A stepper motor turns each arm of a wafer robot through a toothed belt. This part hangs the motor, shaft up, under two spacers. Datum: the motor's axis, with y pointing away from the arm's axis, which is 66.9 mm off.

- Motor: NEMA 23, 56.4 mm square, 38.1 mm pilot, four 5.2 mm holes on a 47.14 mm square in a 5 mm flange.
- Spacers: 20 mm across, M6 threads in their lower ends, at (±37.5, -1.9).
- The motor must move 1 mm each way along y to tension the belt.
- Load: 0.58 kg hanging, 0.33 N m, and 38 N of belt pull.
- A pulley turns 2.5 mm above the spacers' lower ends.
- Room at the sides: guide blocks from x = ±50, and guide plates beyond y = 28.1 from x = ±36 outward.
- Toward the arm's axis, another belt turns 31 mm away.
- 120 a year.

The belt is tensioned by moving the whole motor, so the plate carries the slots and the spacers stay fixed. Each slot is 6.6 mm wide and lets the plate slide 1.25 mm each way along y.

It is a flat plate of 6 mm 6061-T6, milled to outline. The motor's pilot sits in a 38.2 mm bore, which centres it, and four M5 threads take its screws from below. A 10 mm screw through the 5 mm flange gets 5 mm of thread and does not reach the pulley above.

The outline is a 57 mm square for the motor with a tapering ear at each side, 95 mm over both. The ears cover the spacers' full 20 mm and stop 2.5 mm short of the guide blocks. A plain 95 x 57 mm rectangle would reach y = 28.5 at its corners and strike the guide plates, which begin at 28.1. Toward the arm's axis the edge lies at 28.5 mm, or 29.75 mm with the motor slid fully in, and clears the other belt.

CAD program (build123d, mm):

```python
"""Turn motor plate. Its origin is the motor's axis."""

from build123d import *

CLEAR = {2: 2.4, 3: 3.4, 4: 4.5, 5: 5.5, 6: 6.6}
POST_D = 20
SLAB = 6
TURN_CENTRES = 66.9
TAKE_UP = 2.5
MOTOR_PILOT = 38.1
MOTOR_SCREWS = [(x, y) for x in (-23.57, 23.57) for y in (-23.57, 23.57)]
SPACERS = [(s * 37.5, 65) for s in (-1, 1)]
UP = (Align.CENTER, Align.CENTER, Align.MIN)
DOWN = (Align.CENTER, Align.CENTER, Align.MAX)


def top(z):
    return Plane.XY.offset(z)


def bored(steps, z=0, at=(0, 0)):
    """Cuts a stack of (diameter, height)."""
    for d, height in steps:
        with Locations((*at, z)):
            Cylinder(d / 2, height, align=UP, mode=Mode.SUBTRACT)
        z += height


def holes(face, points, d, depth):
    with Locations(*[face.location * Pos(*p) for p in points]):
        Cylinder(d / 2, depth, align=DOWN, mode=Mode.SUBTRACT)


side, (x, y) = 28.5, (SPACERS[1][0] + POST_D / 2, SPACERS[1][1] - TURN_CENTRES)
right = [(side, -side), (x, y - POST_D / 2), (x, y + POST_D / 2), (side, side)]
with BuildPart() as plate:
    with BuildSketch():
        Polygon(*right, *[(-px, py) for px, py in right[::-1]], align=None)
    extrude(amount=SLAB)
    bored([(MOTOR_PILOT + 0.1, SLAB)])
    holes(top(SLAB), MOTOR_SCREWS, 5, SLAB)
    with BuildSketch():  # slots that set the belt's tension
        with Locations(*[(sx, y) for sx, _ in SPACERS]):
            SlotCenterToCenter(TAKE_UP, CLEAR[6], rotation=90)
    extrude(amount=SLAB, mode=Mode.SUBTRACT)

result = plate.part
```
